If a lift overruns its switches, its carriages run into buffers at the top. This part holds one buffer out from a post.

Distances are from the post's face, which is 120 wide:
- The buffer hangs underneath. It is 100 × 100 × 50, centred at 130, with an M12 stud 20 long.
- The carriage's beam meets the buffer only between 119 and 180.
- Force: the drive's 19.5 kN peak over four buffers, 4.9 kN upward.
- Two upright 4 mm cheeks stand on top, 44 to each side of the middle, and run back to the post. A sheet hood covers them.
- Indoor, dusty plant.

The yearly need is 240.

Alone, a flat plate would fail here. The push is centred about 150 from the post, so 4.9 kN × 0.15 = 0.73 kN m on a section 104 × 12 gives over 290 MPa, above the 235 of S235. The cheeks take that bending, and the plate only has to bridge the 84 between them. There, 4.9 kN × 84 / 4 on the 61 of buffer that is struck, less the 12 hole, comes to 88 MPa.

Its thickness of 12 gives the M12 stud one diameter of thread, tapped straight into the plate, so no loose nut is needed under the hood.

The outline is 104 × 180: the buffer's far edge is flush with the plate's, and 2 remains at each side. It is laser-cut with corners of radius 3, then drilled and tapped in a jig.

CAD program (CadQuery, mm):

```python
"""Stop plate.

The origin is the middle of the plate, 90 from the post's face; +y points away from the post, and +z up.
"""

import cadquery as cq

HIGH_BUFFER_Y = 130
STOP_W = 104
STOP_L = 180
STOP_T = 12
STOP_PLATE_HOLES = [(0, HIGH_BUFFER_Y - STOP_L / 2)]

hole_d = 12  # tapped
corner = 3

result = (
    cq.Workplane("XY")
    .box(STOP_W, STOP_L, STOP_T)
    .edges("|Z")
    .fillet(corner)
    .faces(">Z")
    .workplane(origin=(0, 0, 0))
    .pushPoints(STOP_PLATE_HOLES)
    .hole(hole_d)
)
```
